Floor plate of a driverless indoor forklift's welded chassis, 200 a year. Millimetres; x runs forward from the steering axis, y from the centreline. Its top is 88 above the ground; keep 40 clear below.

- Drive wheel and gearbox sweep radius 150 at (0, 0). The 250 x 80 wheel, steered crossways, must drop out on the nose side.
- Castors sweep 108 at (0, ±358).
- Side plates stand at y ±485 to ±505, mast rails at x 976 to 1,124, y ±305 to ±365.
- Axle bosses hang down beyond y ±395 ahead of x 1,045.
- The battery rolls out sideways on five rollers, 240 long, centred at x 528 and y 0, ±180 and ±360. Their guides stand on the plate at x 368 to 376 and 680 to 688.
- A bumper band follows the edge at y ±541 and x −312; nose radius 2,136, corners 55.
- Screws: M12 at (900, ±283), for rams pushing 24.5 kN each at (934, ±320); M20 towing eyes at (1,124, ±130), pulling forward; M10 at (−242, ±163); M6 for the bumper; M5 for sensors and a hose tee, to their drawings.

The plate carries rams and mast, and its weight is welcome in a counterbalanced truck, so it is 40 mm S235, flame cut. The towing eyes also ask for that thickness: an M20 thread in the front edge keeps 10 mm of steel above and below, where a 25 mm plate would keep 2.5.

The openings follow what moves. A 205 mm radius clears the drive unit by 55. A slot of 240 x 944 clears the castors by 12 lengthwise and 6 outboard, and leaves a 69 mm rim under the side plates. A pocket 270 wide toward the nose lets the 250 mm wheel down with 10 to spare on each side. Another opening, 256 x 740, lies between drive unit and rams; under the rams the plate stays whole.

Ahead of the bumper's ends it narrows to 770, 10 mm clear of each axle boss. The threads are made after the chassis is welded, because welding moves the plate.

CAD program (build123d, mm):

```python
"""Base plate. Here x = 0 lies 1,130 ahead of the steering axis, which is at DRIVE_X; the part's z = 0 is its underside, 48 above the ground."""

import functools
import math
from build123d import *

SIDES = (-1, 1)
UP = (0, 0, 1)
AHEAD = (1, 0, 0)
BACK = (-1, 0, 0)
HIGH = (Align.CENTER, Align.CENTER, Align.MAX)
PITCH = {3: 0.5, 4: 0.7, 5: 0.8, 6: 1, 8: 1.25, 10: 1.5, 12: 1.75, 16: 2, 20: 2.5}  # ISO metric coarse
FLOOR_THREAD = 15
CARRIER_THREAD = 17


def sin(angle):
    return math.sin(math.radians(angle))


def cos(angle):
    return math.cos(math.radians(angle))


HALF_W = 505
BASE_Z, BASE_T, LEDGE, LEDGE_R = 48, 40, 36, 55
FLOOR_Z = BASE_Z + BASE_T
NOSE_X, NOSE_R = -1406, 2100
SKIRT_T = 10
SKIRT_ARC = 10.5
HATCH_LUG_ARC = 4.5
HATCH_SCREW = 18
HATCH_THREAD = 22
WELL_R, WHEEL_WELL, CASTOR_WELL, BATTERY_WELL = 205, (260, 270), (240, 944), (256, 740)
TOW_Y = 130
TOW_THREAD = 33
AXLE_X = 30
GUARD_R = 108
GUARD_T = 4
LEDGE_END_X = AXLE_X - GUARD_R - GUARD_T - 3
CARRIER_Z = 66
CARRIER_SCREW_X = (-1250, -880, -510, -140)
SCANNER_AT = (-1347, 504)
SCANNER_PITCH = 76
REAR_SCANNER_X, DRAW_WIRE_AT, DRAW_WIRE_PITCH, TEE_X, TEE_PITCH = -48, (-95, 100), 76, -215, 56
DRIVE_X = -1130
BATTERY_X = -602
MAST_Y = 365
RAIL_X = -80
RAIL_W = 148
RAM_X = -196
RAM_Y = 320
SHOE_REACH = 50
SHOE_ANGLE = 228
SHOE_THREAD = 26


def at(x, y, z, axis=UP, along=None):
    return Plane((x, y, z), x_dir=along, z_dir=axis).location


def out(side):
    return (0, side, 0)


def mirrored(half):
    """A closed outline from its +y half."""
    return [*half, *[(x, -y) for x, y in reversed(half)]]


def tapped(places, size, depth):
    """Blind threads that run against each place's z; the drill goes three pitches deeper."""
    with Locations(*places):
        Cylinder(size / 2, depth, align=HIGH, mode=Mode.SUBTRACT)
        Cylinder(round(size - PITCH[size], 1) / 2, depth + 3 * PITCH[size], align=HIGH, mode=Mode.SUBTRACT)


def pull(moves, depth):
    """The line at that depth from the outside of a strip that runs along x and bends up; moves are flats, or (angle, outside radius)."""
    place, edges = Location(), []
    for move in moves:
        if isinstance(move, tuple):
            steps = [place * Pos(0, 0, move[1]) * Rot(0, -move[0] * share, 0) * Pos(0, 0, -move[1]) for share in (0, 0.5, 1)]
        else:
            steps = [place, place * Pos(move, 0, 0)]
        points = [(step * Pos(0, 0, depth)).position for step in steps]
        edges.append(Edge.make_three_point_arc(*points) if len(points) == 3 else Edge.make_line(*points))
        place = steps[-1]
    return edges


def round_nose(end_x, inset, radius):
    """The moves of a band that runs from end_x round the nose and back, inset from the body's outline."""
    half, front = HALF_W - inset, NOSE_R - inset
    flat = (half - front * sin(SKIRT_ARC) - radius * (1 - sin(SKIRT_ARC))) / cos(SKIRT_ARC)
    side = end_x - (NOSE_X + NOSE_R - (front - radius) * cos(SKIRT_ARC) + flat * sin(SKIRT_ARC))
    corner = (90 - SKIRT_ARC, radius)
    return [side, corner, flat, (2 * SKIRT_ARC, front), flat, corner, side]


CORNER_SCANNERS = [at(SCANNER_AT[0], side * SCANNER_AT[1], FLOOR_Z, UP, (-cos(51), side * sin(51), 0)) for side in SIDES]
SCANNERS = [*CORNER_SCANNERS, at(REAR_SCANNER_X, 0, FLOOR_Z, UP, AHEAD)]
SCANNER_BOLTS = [tuple((place * Pos(0, side * SCANNER_PITCH / 2, 0)).position)[:2] for place in SCANNERS for side in SIDES]
FLOOR_BOLTS = [(DRAW_WIRE_AT[0] + side * DRAW_WIRE_PITCH / 2, DRAW_WIRE_AT[1]) for side in SIDES] + [(TEE_X + side * TEE_PITCH / 2, 0) for side in SIDES]
SHOE_BOLTS = [(RAM_X + SHOE_REACH * cos(SHOE_ANGLE), side * (RAM_Y + SHOE_REACH * sin(SHOE_ANGLE))) for side in SIDES]
CARRIER_BOLTS = [at(x, side * (HALF_W + LEDGE), CARRIER_Z, out(side)) for side in SIDES for x in CARRIER_SCREW_X]
TOW_EYES = [at(RAIL_X + RAIL_W / 2, side * TOW_Y, BASE_Z + BASE_T / 2, AHEAD, out(1)) for side in SIDES]
HATCH_LUGS = [Location((NOSE_X + NOSE_R, 0, FLOOR_Z), (0, 0, -side * HATCH_LUG_ARC)) * Pos(SKIRT_T + 0.1 - NOSE_R, 0, 0) for side in SIDES]
HATCH_BOLTS = [tuple((lug * Pos(HATCH_SCREW, 0, 0)).position)[:2] for lug in HATCH_LUGS]


def nose_band(end_x, inset, z, side=-1):
    """Places a band that starts at end_x on that side."""
    return at(end_x, side * (HALF_W - inset), z, out(-side), BACK)


@functools.cache
def make_base_plate():
    rim = nose_band(LEDGE_END_X, -LEDGE, 0) * Wire(pull(round_nose(LEDGE_END_X, -LEDGE, LEDGE_R), 0))
    tongue = mirrored([(LEDGE_END_X, -HALF_W - LEDGE), (LEDGE_END_X, -MAST_Y - 20), (RAIL_X + RAIL_W / 2, -MAST_Y - 20)])
    with BuildPart() as piece:
        with BuildSketch():
            with BuildLine():
                add(rim)
                Polyline(tongue)
            make_face()
            with Locations((DRIVE_X, 0)):  # the wells of drive wheel and castors
                Circle(WELL_R, mode=Mode.SUBTRACT)
                RectangleRounded(*CASTOR_WELL, 14, mode=Mode.SUBTRACT)
                RectangleRounded(*WHEEL_WELL, 20, align=(Align.MAX, Align.CENTER), mode=Mode.SUBTRACT)  # the drive wheel is drawn off its hub into this, and let down
            with Locations((BATTERY_X, 0)):  # open under the battery's rollers
                RectangleRounded(*BATTERY_WELL, 30, mode=Mode.SUBTRACT)
        extrude(amount=BASE_T)
        tapped([(x, y, BASE_T) for x, y in SHOE_BOLTS], 12, SHOE_THREAD)
        tapped([(x, y, BASE_T) for x, y in FLOOR_BOLTS + SCANNER_BOLTS], 5, FLOOR_THREAD)
        tapped([Pos(0, 0, -BASE_Z) * place for place in CARRIER_BOLTS], 6, CARRIER_THREAD)
        tapped([Pos(0, 0, -BASE_Z) * place for place in TOW_EYES], 20, TOW_THREAD)
        tapped([(x, y, BASE_T) for x, y in HATCH_BOLTS], 10, HATCH_THREAD)
    return piece.part


result = make_base_plate()
```
